Design the tub that carries a 16 kg bench instrument with a mains supply and lets in its cooling air. Positions in mm: x from the left, y from the front, z from the bench.

- Chassis plate: x 32 to 548, y 32 to 377, underside at z 21. Screw holes for M4 at (42, 42), (290, 42), (540, 78), (42, 366), (235, 366), (540, 332), (290, 100).
- Rim: rests over the walls at z 55 as far back as y 330. Behind that, the housing's edge is at z 72.5, x 24 to 556, y 391; its back wall has holes for M3 screws at x 120 and 380, z 82.
- Drip tray: x 72 to 233, y 30 to 130, z 4 to 12, hung on two 6 x 3 mm magnets at (110, 105) and (195, 55) and pulled out forward. Drain tubes of 8 and 5.5 mm end over it at (218, 75) and (218, 57).
- Rubber pads, 3 mm thick, go underneath.
- The fan has 18 cm² of free area; air enters at the left.

Yearly need: 1,000.

The tray fixes the floor's height: its top is at z = 12, so the floor starts there and four hollow feet reach down to the pads at z = 3. Each foot carries 16 x 9.81 / 4 = 39 N if the load is even.

Seven 10 mm bosses rise to z = 21 and take threaded inserts for the chassis. Two 10 mm holes pass the drains.

Air enters through 21 slots in the left wall, about 3.1 mm wide on average and 36.5 mm high: 21 x 3.1 x 36.5 = 2,380 mm², or 24 cm², more than the fan's 18. The slots widen downward from 2.7 to 3.6 mm and run out through the floor's edge. The wall's inside leans 4° there, so the mould's halves form the slots without a slide.

The walls stop at z = 55 under the rim and rise behind it, where two tabs take the housing's screws.

ABS V0 is flame-retardant, as the supply requires. Moulding forms slots, bosses and feet in one 3.5 mm shell. The rear right foot stands at (525, 344), 5 mm further in than the front one. At x = 530 the boss at (540, 332) would overhang its hollow by 1 mm, which would lock the part onto the mould's core. At x = 525 their centres are 19.2 mm apart and their radii at the floor's top add up to 5 + 11.9 = 16.9 mm, so 2.3 mm of floor stays between them.

The model, in CadQuery:

```python
"""Base."""

import math
import cadquery as cq

sin, cos, tan = (lambda a, f=f: f(math.radians(a)) for f in (math.sin, math.cos, math.tan))
WALL = 3.5
DRAFT = 2
SHUT_OFF = 4  # lean of the faces where a mould's halves shut on each other
SEAM, REVEAL, RIM_Z = 72.5, 1, 55
SHELF_X = (114, 580)
HUMP_X = (24, 556)
HUMP_Y = (218, 391)
BASE_Y, BASE_Z, UPSTAND_Y = (24, 384), 12, 330
GROOVE_PITCH, VENTS, VENT_Y, VENT_TOP = 11.3, 21, 55, RIM_Z - 3
FEET, PAD = [(55, 68), (530, 49), (55, 344), (525, 344)], 3  # the last foot's hollow stays clear of a chassis boss
TRAY_MAGNETS = [(110, 105), (195, 55)]
MAGNET = (6, 3)
TAB_X = (120, 380)
TAB_Z = 82
BASE_SPRUE = (290, 200)
SPRUE_D = 9
CHASSIS_Z = (21, 25)
CHASSIS_SCREWS = [(42, 42), (290, 42), (540, 78), (42, 366), (235, 366), (540, 332), (290, 100)]
DRAIN = (218, 75)
HOSE_AT = (218, 57)


def mid(span):
    return sum(span) / 2


def grown(span, by):
    return span[0] - by, span[1] + by


def brick(x, y, z, r=0, draft=0):
    """A block drawn from z[0] to z[1]; draft narrows it on the way."""
    outline = cq.Sketch().rect(x[1] - x[0], y[1] - y[0])
    if r:
        outline = outline.vertices().fillet(r)
    solid = cq.Workplane("XY").placeSketch(outline).extrude(abs(z[1] - z[0]), taper=draft)
    if z[1] < z[0]:
        solid = solid.mirror("XY")
    return solid.translate((mid(x), mid(y), z[0]))


def cones(points, d, z, draft):
    """Round bosses from z[0] to z[1], narrowing on the way."""
    high = abs(z[1] - z[0])
    cone = cq.Solid.makeCone(d / 2, d / 2 - high * tan(draft), high, cq.Vector(0, 0, 0), cq.Vector(0, 0, z[1] - z[0]))
    return cq.Workplane("XY", origin=(0, 0, z[0])).pushPoints(points).eachpoint(lambda loc: cone.moved(loc), True)


TAB_FACE = cq.Plane((0, HUMP_Y[1] - (TAB_Z - SEAM) * tan(DRAFT), TAB_Z), (-1, 0, 0), (0, cos(DRAFT), sin(DRAFT)))
TAB_SCREWS = [(-x, 0) for x in TAB_X]


def base_body(inset):
    body = brick(grown(HUMP_X, -inset), grown(BASE_Y, -inset), (SEAM, BASE_Z + inset), max(5 - inset, 3), DRAFT)
    body = body.faces("<Z").edges().fillet(max(2 - inset, 0.5))
    # under the back of the housing
    bulge = brick(grown(HUMP_X, -inset), (360, HUMP_Y[1] - inset), (SEAM, RIM_Z + inset), 0, DRAFT)
    bulge = bulge.edges("|X").edges("<Z").edges(">Y").fillet(9 - inset)
    feet = cones(FEET, 31 - 2 * inset, (BASE_Z + inset + 1, PAD + inset), 6)
    return body.union(bulge).union(feet)


def base_flank(side):
    """The outer face of the front, left or right wall: x along it, y up, z outward."""
    at, along, out = {
        "front": ((0, BASE_Y[0], SEAM), (1, 0, 0), (0, -1)),
        "left": ((HUMP_X[0], 0, SEAM), (0, -1, 0), (-1, 0)),
        "right": ((HUMP_X[1], 0, SEAM), (0, 1, 0), (1, 0)),
    }[side]
    return cq.Plane(at, along, (out[0] * cos(DRAFT), out[1] * cos(DRAFT), -sin(DRAFT)))


def base_vents():
    low, high = BASE_Z - 1 - SEAM, VENT_TOP - SEAM
    vents = cq.Workplane(base_flank("left")).workplane(offset=1)
    for k in range(VENTS):
        u = -VENT_Y - k * GROOVE_PITCH / 2
        vents = vents.polyline([(u - 1.8, low), (u + 1.8, low), (u + 1.35, high), (u - 1.35, high)]).close()
    return vents.extrude(-WALL - 3)


def base_room():
    """Behind the air slots the wall leans further, so that their bars deepen toward the floor."""
    top = VENT_TOP + 1
    wall, field = HUMP_X[0] + WALL + (SEAM - top) * tan(DRAFT), (VENT_Y, VENT_Y + (VENTS - 1) * GROOVE_PITCH / 2)
    wedge = (
        cq.Workplane("XZ")
        .polyline([
            (HUMP_X[0], BASE_Z),
            (wall + (top - BASE_Z) * tan(SHUT_OFF), BASE_Z),
            (wall - tan(SHUT_OFF), top + 1),
            (HUMP_X[0], top + 1),
        ])
        .close()
        .extrude(-UPSTAND_Y)
        .intersect(brick((0, 50), grown(field, 5), (BASE_Z, SEAM), draft=1))
    )
    return base_body(WALL).cut(wedge)


def base_step():
    """The walls end under the rim, but for the back."""
    top = SEAM - REVEAL
    return (
        cq.Workplane("YZ")
        .polyline([
            (0, RIM_Z),
            (UPSTAND_Y, RIM_Z),
            (UPSTAND_Y + (top - RIM_Z) * tan(SHUT_OFF), top),
            (400, top),
            (400, SEAM + 1),
            (0, SEAM + 1),
        ])
        .close()
        .extrude(SHELF_X[1])
    )


along = [VENT_Y + k * GROOVE_PITCH for k in range(-1, 29)]
grooves = {
    "front": [mid(HUMP_X) + (k - 22.5) * GROOVE_PITCH for k in range(46)],
    "right": along,
    "left": [-y for y in along[:1] + along[12:]],
}

base = base_body(0).cut(base_room()).cut(base_step())

groove = brick((-1.5, 1.5), (-80, RIM_Z - 2 - SEAM), (0.2, -0.8), draft=35).val()
for side, places in grooves.items():
    base = base.cut(
        cq.Workplane(base_flank(side))
        .pushPoints([(u, 0) for u in places])
        .eachpoint(lambda loc: groove.moved(loc), True)
    )
base = base.cut(base_vents())

base = base.union(cones(CHASSIS_SCREWS, 10, (BASE_Z + 1, CHASSIS_Z[0]), 1))
base = base.cut(cq.Workplane("XY", origin=(0, 0, CHASSIS_Z[0])).pushPoints(CHASSIS_SCREWS).circle(5 / 2).extrude(-7))
base = base.union(cones(TRAY_MAGNETS, 11, (BASE_Z + 1, BASE_Z + 5.5), 1))
base = base.cut(
    cq.Workplane("XY", origin=(0, 0, BASE_Z)).pushPoints(TRAY_MAGNETS).circle((MAGNET[0] + 0.1) / 2).extrude(MAGNET[1])
)
base = base.cut(cones([DRAIN, HOSE_AT], 10, (BASE_Z + WALL, BASE_Z), 2))


def back(z):
    return HUMP_Y[1] - WALL - (z - SEAM) * tan(DRAFT)


tab = (
    cq.Workplane("YZ")
    .polyline([
        (back(60) - 5.4, RIM_Z + 2),
        (back(60) - 4, RIM_Z + 2),
        (back(63) + 0.6, 63),
        (back(SEAM) + 0.6, SEAM - 1.5),
        (back(SEAM), SEAM - 1.5),
        (back(TAB_Z + 6), TAB_Z + 6),
        (back(TAB_Z + 6) - 3.8, TAB_Z + 6),
    ])
    .close()
    .extrude(12, both=True)
    .intersect(brick((-10, 10), (370, 400), (RIM_Z, 95), draft=1))
)
# keeps the wall even under each tab
relief = brick((-8, 8), (HUMP_Y[1] - WALL - 0.4, 400), (RIM_Z, SEAM - REVEAL), draft=1.5)
for x in TAB_X:
    base = base.union(tab.translate((x, 0, 0))).cut(relief.translate((x, 0, 0)))

base = base.cut(cq.Workplane(TAB_FACE).workplane(offset=-WALL).pushPoints(TAB_SCREWS).circle(4 / 2).extrude(-6))
base = base.cut(cq.Workplane("XY", origin=(0, 0, BASE_Z)).pushPoints([BASE_SPRUE]).circle(SPRUE_D / 2).extrude(WALL))

result = base
```
